- Job: carries a press's seating tool under its ram plate. Positions are from the ram's axis, x and y in mm.
- Above: a flat ram plate with a 24 mm recess in its middle. M5 screws come through at (±20, ±27) and reach 5 mm below it. Two 4 mm dowels at (-24, 0) and (24, 4) stand 6 mm out.
- Below, in the middle: a 10 mm hub with three 4 mm arms, an M4 thread on the axis, and two 2 mm dowels at 5.5 mm radius, at 50 and 170 degrees, standing 4 mm out.
- Below, at 25 mm radius and 80, 200 and 320 degrees: three 5.9 mm guide pins with M3 threads in their ends.
- Load: 346 N upward from the hub.
- Nothing may stand above the upper face.
- 20 a year.

The M5 screws enter by only 5 mm, one diameter. That is enough in steel and short in aluminium, so the plate is C45, milled from both sides and zinc-plated.

It measures 60 x 66 x 8 mm. The 8 mm holds a sunk M3 head (3.5 mm), a 2 mm seat that centres each guide pin, and 2.5 mm of steel between them. The M4 head in the middle is sunk 4.5 mm and leaves 3.5 mm of steel below it.

The 4 mm dowel holes are reamed 7 mm deep. Below that only the 3.8 mm pilot runs through, and its step keeps a dowel from dropping out. Each pair of dowel holes is reamed in one set-up, to 0.015 mm, because a pair of round dowels has almost no room for error in spacing.

CAD program (FreeCAD, mm):

```python
"""Tool plate."""

import math
import FreeCAD as App
import Part
from FreeCAD import Vector

UP, DOWN = Vector(0, 0, 1), Vector(0, 0, -1)
SIDES = (-1, 1)
CLEARANCE = {3: 3.4, 4: 4.5, 5: 5.5, 6: 6.6}  # ISO 273, medium
COUNTERBORE = {3: (6.5, 3.5), 4: (8, 4.5), 5: (10, 5.5), 6: (11, 6.5)}  # for ISO 4762 heads
LEAD_IN = 0.5
REAM_STOCK = 0.2
TOOL_SCREW_X, TOOL_SCREW_Y = 20, 27
TOOL_DOWELS = [(-24, 0), (24, 4)]
TOOL_DOWEL_D = 4
PIN_HOLE = 6
PIN_SEAT = 2
TOOL_PLATE_L, TOOL_PLATE_W, TOOL_PLATE_T = 60, 66, 8
TOOL_DOWEL_SEAT = 7  # reamed short of the underside: the step of the pilot hole keeps each dowel from dropping
ARM_ANGLES, DISC_PIN_ANGLES = (50, 170, 290), (80, 200, 320)
DISC_PIN_R = 25
HUB_DOWEL_R = 5.5
HUB_DOWEL_D = 2


def grid(x, y):
    return [(i * x, j * y) for i in SIDES for j in SIDES]


def ring(r, angles):
    return [(r * math.cos(math.radians(a)), r * math.sin(math.radians(a))) for a in angles]


def level(points, z):
    return [Vector(x, y, z) for x, y in points]


def cut_holes(part, d, depth, way, mouths, through=True, counterbore=None, ream=False):
    """Cuts like holes into the part, from their mouths along one way."""
    for mouth in mouths:
        part = part.cut(Part.makeCylinder(d / 2, depth, mouth, way))
        if ream and not through:
            part = part.cut(Part.makeCylinder((d - REAM_STOCK) / 2, depth + 1, mouth, way))
        if counterbore:
            part = part.cut(Part.makeCylinder(counterbore[0] / 2, counterbore[1], mouth, way))
        if ream:
            lead_in = min(LEAD_IN, d / 10)
            part = part.cut(Part.makeCone(d / 2 + lead_in, d / 2, lead_in, mouth, way))
    return part


TOOL_SCREWS = grid(TOOL_SCREW_X, TOOL_SCREW_Y)
DISC_PINS = ring(DISC_PIN_R, DISC_PIN_ANGLES)
HUB_DOWELS = ring(HUB_DOWEL_R, ARM_ANGLES[:2])
CENTRE = [(0, 0)]

plate = Part.makeBox(TOOL_PLATE_L, TOOL_PLATE_W, TOOL_PLATE_T, Vector(-TOOL_PLATE_L / 2, -TOOL_PLATE_W / 2, 0))

# tool screws
plate = cut_holes(plate, 5, TOOL_PLATE_T, DOWN, level(TOOL_SCREWS, TOOL_PLATE_T))
# pin screws
plate = cut_holes(plate, CLEARANCE[3], TOOL_PLATE_T, DOWN, level(DISC_PINS, TOOL_PLATE_T), counterbore=COUNTERBORE[3])
# pin seats
plate = cut_holes(plate, PIN_HOLE, PIN_SEAT, UP, level(DISC_PINS, 0), through=False)
# hub screw
plate = cut_holes(plate, CLEARANCE[4], TOOL_PLATE_T, DOWN, level(CENTRE, TOOL_PLATE_T), counterbore=COUNTERBORE[4])
# hub dowels
plate = cut_holes(plate, HUB_DOWEL_D, TOOL_PLATE_T, UP, level(HUB_DOWELS, 0), ream=True)
# tool dowels
plate = cut_holes(plate, TOOL_DOWEL_D, TOOL_DOWEL_SEAT, DOWN, level(TOOL_DOWELS, TOOL_PLATE_T), through=False, ream=True)

result = plate.removeSplitter()
Part.show(result)
```
